A waist-worn control box, 200 mm wide and 120 mm high, needs a middle storey between its tray and cover, five a year. From the centre of the box's back: the tray ends 45 mm forward, the cover starts at 84 mm, and M3 screws join all three at ±95.5 and ±55.5 mm. Over its middle 182 mm the cover is hollow to 87.5 mm, so that a wall at the lower edge can reach into it. On the tray's lower edge three tabs, 8 mm wide, stand 3 mm further forward, at 0 and ±50 mm across. It carries an Arduino Mega (lower left corner, seen from the front, at −50.8, −53), two boards centred at ±59, 33 with holes on 47 × 37 mm, a converter, a pump board and, beneath, a valve. Upright socket boards stand 98 mm to each side, with screws 25 mm above and 35 mm below centre, 68 mm forward; a 19 × 12.7 mm switch sits on the wearer's left side. A 50 mm belt strap pulls at each side with about 100 N, and wires must pass between storeys.

Boards, valve and switch all mount on this piece, so it is one print in PETG, with a 3 mm floor. Each board laid on it stands on bosses 5 mm high, with 2.4 mm pilots for thread-forming screws, so no inserts are needed. Two windows and a notch let the wires through.

The straps load it most. At each side two lugs hold a bar of 8 mm diameter, 52 mm long. With 100 N spread along it, a bar free at its ends would see about 13 MPa. It lies in the plane of the printed layers, so the pull doesn't peel them apart, and its underside is flattened level with the floor.

Four posts, 9 mm square, carry the cover and the through screws. Ribs and small pillars hold the upright socket boards, and a short wall takes the switch. The lower edge has a wall with two windows, while the top stays open. Three notches in that edge fit over tabs on the tray.

The part in CadQuery (millimetres):

```python
"""Box deck, drawn from the centre of the box's back: x to the wearer's left, y up, z forward."""

import cadquery as cq

CLEAR = {2: 2.4, 2.5: 2.9, 3: 3.4, 4: 4.5, 5: 5.5}
PILOT = {2.2: 1.7, 2.9: 2.4}  # for screws that form their thread in plastic
PRINT_PLAY = 0.25  # a side
VALVE_HOLES = [(29, -8), (29, 8)]
WEB_W = 50
EAR_BAR_D = 8
BOX_W, BOX_H, BOX_D, WALL, POST = 200, 120, 90, 2.5, 9
TRAY_D = 45
DECK_T = 3
POST_TOP = 84
DECK_FACE, STANDOFF = TRAY_D + DECK_T, 5
CORNERS = [(sx * (BOX_W - POST) / 2, sy * (BOX_H - POST) / 2) for sx in (-1, 1) for sy in (-1, 1)]
EAR_BAR, EAR_TOP, CORD_HOLE = (107, TRAY_D + 3.5), TRAY_D + 7.5, (103.5, -33)
FLOOR_Y = WALL - BOX_H / 2
PUMP_VALVE_AT = (88, -8)
SWITCH_AT, SWITCH_CUTOUT = (98, 40.5, 70.5), (19, 12.7)  # in the box's left side, clear of the belly and under the wearer's hand
ARDUINO_AT = (-50.8, -53)
ARDUINO_HOLES = [(14, 2.5), (15.2, 50.8), (90.2, 50.8), (96.5, 2.5)]
CONVERTER_AT = (0, 42)
CONVERTER_HOLES = [(-15, 8), (15, -8)]
SWITCHER_HOLES = (47, 37)
SWITCHER_AT = [(-59, 33), (59, 33)]
PUMP_CARD_AT = (69.5, -39)
PUMP_CARD_HOLES = [(x, y) for y in (1, -13) for x in (-13, 13)]
WIRE_WINDOWS, WIRE_NOTCH = [(14, 14, 24, 14), (-70, -46, 20, 12)], 42  # through the deck and in its top edge
FLOOR_WINDOW_X = 71
FLOOR_WINDOWS_Z = (24, 67)
FLOOR_WINDOW = (30, 24)
FLOOR_TABS, FLOOR_TAB_W = (-50, 0, 50), 8  # they prop the tray's floor on the deck
PANEL, PANEL_AT, PANEL_HOLES = (30, 70), (98, -5, 68), 60


def block(xs, ys, zs):
    size = [b - a for a, b in (xs, ys, zs)]
    return cq.Workplane("XY", origin=(xs[0], ys[0], zs[0])).box(*size, centered=False)


def about(middle, size):
    return middle - size / 2, middle + size / 2


def pins(points, d, z0, z1):
    return cq.Workplane("XY", origin=(0, 0, z0)).pushPoints(points).circle(d / 2).extrude(z1 - z0)


def grid(middle, pitch):
    return [(middle[0] + sx * pitch[0] / 2, middle[1] + sy * pitch[1] / 2) for sy in (1, -1) for sx in (-1, 1)]


PUMP_VALVE_SCREWS = [(PUMP_VALVE_AT[0] - x, PUMP_VALVE_AT[1] + y) for x, y in VALVE_HOLES]
SHIELD_SCREWS = [(ARDUINO_AT[0] + x, ARDUINO_AT[1] + y) for x, y in ARDUINO_HOLES]
BOARD_SCREWS = [*[(CONVERTER_AT[0] + x, CONVERTER_AT[1] + y) for x, y in CONVERTER_HOLES],
                *[at for middle in SWITCHER_AT for at in grid(middle, SWITCHER_HOLES)], *[(PUMP_CARD_AT[0] + x, PUMP_CARD_AT[1] + y) for x, y in PUMP_CARD_HOLES]]
PANEL_SCREWS = about(PANEL_AT[1], PANEL_HOLES)


def floor_window(x, z):
    window = block(about(x, FLOOR_WINDOW[0]), (-BOX_H / 2, FLOOR_Y), about(z, FLOOR_WINDOW[1]))
    return window.edges("|Y and >Z").chamfer(10)


half_w, half_h, tip, rib, slot_end = BOX_W / 2, BOX_H / 2, EAR_BAR[0] + EAR_BAR_D / 2, PANEL_AT[0] - 3, WEB_W / 2 + 1
lug = [(rib, slot_end), (tip, slot_end), (tip, 32), (half_w, 44), (rib, 44)]
switch_x, switch_y, switch_z = SWITCH_AT

# the box strap goes round this bar
ear_bar = (
    cq.Workplane("XZ", origin=(EAR_BAR[0], slot_end, EAR_BAR[1]))
    .circle(EAR_BAR_D / 2)
    .extrude(2 * slot_end)
    .cut(block((half_w, tip), about(0, BOX_H), (TRAY_D - 2, TRAY_D)))
)
half = block((0, half_w), about(0, BOX_H), (TRAY_D, DECK_FACE))
for side in (-1, 1):
    corners = [(x, side * y) for x, y in lug]
    half = half.union(cq.Workplane("XY", origin=(0, 0, TRAY_D)).polyline(corners).close().extrude(EAR_TOP - TRAY_D))
half = half.union(ear_bar).cut(pins([CORD_HOLE], 2.5, TRAY_D, EAR_TOP))
half = half.union(block((rib, PANEL_AT[0]), about(0, BOX_H - POST), (DECK_FACE, PANEL_AT[2] - PANEL[0] / 2 + 1.5)))
for y in PANEL_SCREWS:
    half = half.union(block((PANEL_AT[0] - 11, PANEL_AT[0]), about(y, 8), (DECK_FACE, PANEL_AT[2] + 4)))
    half = half.cut(cq.Workplane("YZ", origin=(PANEL_AT[0], y, PANEL_AT[2])).circle(PILOT[2.9] / 2).extrude(-9))
deck = half.union(half.mirror("YZ"))

deck = deck.union(block(about(0, BOX_W - 2 * POST - 2 * PRINT_PLAY), (-half_h, FLOOR_Y), (DECK_FACE, BOX_D - WALL)))
deck = deck.union(block(about(0, BOX_W), (-half_h, FLOOR_Y), (DECK_FACE, POST_TOP)))
for side in (-1, 1):
    deck = deck.cut(floor_window(side * FLOOR_WINDOW_X, FLOOR_WINDOWS_Z[1]))
for x, y in CORNERS:
    deck = deck.union(block(about(x, POST), about(y, POST), (DECK_FACE, POST_TOP)))
deck = deck.union(block((rib, switch_x), (PANEL_SCREWS[1] + 4, half_h - POST), (DECK_FACE, POST_TOP)))  # the main switch's panel
deck = deck.cut(block((rib, switch_x), about(switch_y, SWITCH_CUTOUT[1] + 0.4), about(switch_z, SWITCH_CUTOUT[0] + 0.4)))
deck = deck.cut(pins(CORNERS, CLEAR[3], TRAY_D, POST_TOP))

for screws, d, length in ((SHIELD_SCREWS + BOARD_SCREWS, 6, STANDOFF), (PUMP_VALVE_SCREWS, 7, 4)):
    deck = deck.union(pins(screws, d, DECK_FACE, DECK_FACE + length))
    deck = deck.cut(pins(screws, PILOT[2.9], TRAY_D, DECK_FACE + length))

for x in FLOOR_TABS:
    deck = deck.cut(block(about(x, FLOOR_TAB_W + 2 * PRINT_PLAY), (-half_h, FLOOR_Y + PRINT_PLAY), (TRAY_D, DECK_FACE + PRINT_PLAY)))
deck = deck.cut(cq.Workplane("XY", origin=(WIRE_NOTCH, half_h, TRAY_D)).slot2D(9, 8, 90).extrude(DECK_T))
for x, y, wide, high in WIRE_WINDOWS:
    deck = deck.cut(block(about(x, wide), about(y, high), (TRAY_D, DECK_FACE)).edges("|Z").fillet(3))

result = deck
```
